When the mower drives into its dock, this contact takes the charging current: 3 A at 37.8 V, several times a day, outdoors in rain and fertiliser dust. We need 60,000 a year.

Datum: ground under the middle of the rear axle, nose toward −y. The dock touches a strip from x 116 to 151, at z 241, from the front. The contact is held in a plastic wing at the mower's nose. A slot that narrows inward from 2.9 to 2.2 mm in height, centred on z 241, is open outward from x 114 and runs from y −476.6 to −435.3. The wing's outer face slants from (114, −483) to (146, −439), so anything beyond it is exposed. Behind the wing a screw boss ends at y −438, with its 2.9 mm screw along y at x 123, z 232. The same screw must clamp the lead's ring terminal.

I chose 2 mm phosphor bronze, CuSn6 half-hard: it carries 3 A with ease, is stiff enough to take the dock's push on edge, and withstands ammonia. Brass conducts better, but it wouldn't last here: damp fertiliser gives off ammonia, which later cracks brass where a bend has left it under stress, and nickel has pores and wears. Nickel plating keeps the touching faces from tarnishing in the wet.

The piece is one stamping with one bend. The flat blade spans the dock's strip from x 116 to 151, though the wing covers its front edge up to about x 119. It lies in the slot, which carries it above and below, and its corner stands about 24 mm out of the slanted wing. That corner has a 4 mm radius, so the dock's contacts ride on smoothly. The radius doesn't take the stamping's burr off the edges, though, and that can scratch a hand, so the pieces are tumbled smooth before they are plated.

At the back a tab 14 mm wide folds down over the screw boss. Its 3.4 mm hole takes the screw, which holds the contact and clamps the lead in one go. The current can't rely on that clamp, though: the screw bites in plastic, which creeps, so the ring terminal can slacken on the tab and heat up. So the terminal is also soldered to the tab, round its rim, before the contact goes into the wing. The nickel needs an active flux, which is washed off afterwards. The bend has an inner radius of 2 mm, equal to the sheet's thickness, and runs across the rolling direction, so that the half-hard sheet doesn't crack.

CAD program (FreeCAD, mm):

```python
"""Left charging contact, of half-hard CuSn6: stamped, bent, tumbled smooth, then nickel-plated."""

import FreeCAD as App
import Part
from FreeCAD import Vector

SMALL_CLEAR = 3.4
CONTACT_X, CONTACT_Y, CONTACT_Z, CONTACT_T, CONTACT_SCREW = (116, 151), (-476, -436), 241, 2, (123, 232)


def round_edge(shape, middle, radius):
    """Fillet the edge that has its midpoint at middle."""
    return shape.makeFillet(radius, [e for e in shape.Edges if (e.CenterOfMass - middle).Length < 0.01])


(x0, x1), (y0, y1), (screw_x, screw_z), t = CONTACT_X, CONTACT_Y, CONTACT_SCREW, CONTACT_T
top = CONTACT_Z + t / 2

plate = Part.makeBox(x1 - x0, y1 - 7 - y0, t, Vector(x0, y0, top - t))
for x, y, radius in [(x0, y0, 1), (x1, y0, 4), (x1, y1 - 7, 2)]:
    plate = round_edge(plate, Vector(x, y, CONTACT_Z), radius)

corners = [(y1 - 7, top - t), (y1 - t, top - t), (y1 - t, screw_z - 6), (y1, screw_z - 6), (y1, top), (y1 - 7, top)]
profile = Part.makePolygon([Vector(x0, y, z) for y, z in corners + corners[:1]])
tab = Part.Face(profile).extrude(Vector(2 * (screw_x - x0), 0, 0))
tab = round_edge(tab, Vector(screw_x, y1 - t, top - t), t)
tab = round_edge(tab, Vector(screw_x, y1, top), 2 * t)

# the lead's ring terminal is soldered on round this hole
hole = Part.makeCylinder(SMALL_CLEAR / 2, t + 2, Vector(screw_x, y1 + 1, screw_z), Vector(0, -1, 0))

result = plate.fuse(tab).removeSplitter().cut(hole)
Part.show(result)
```
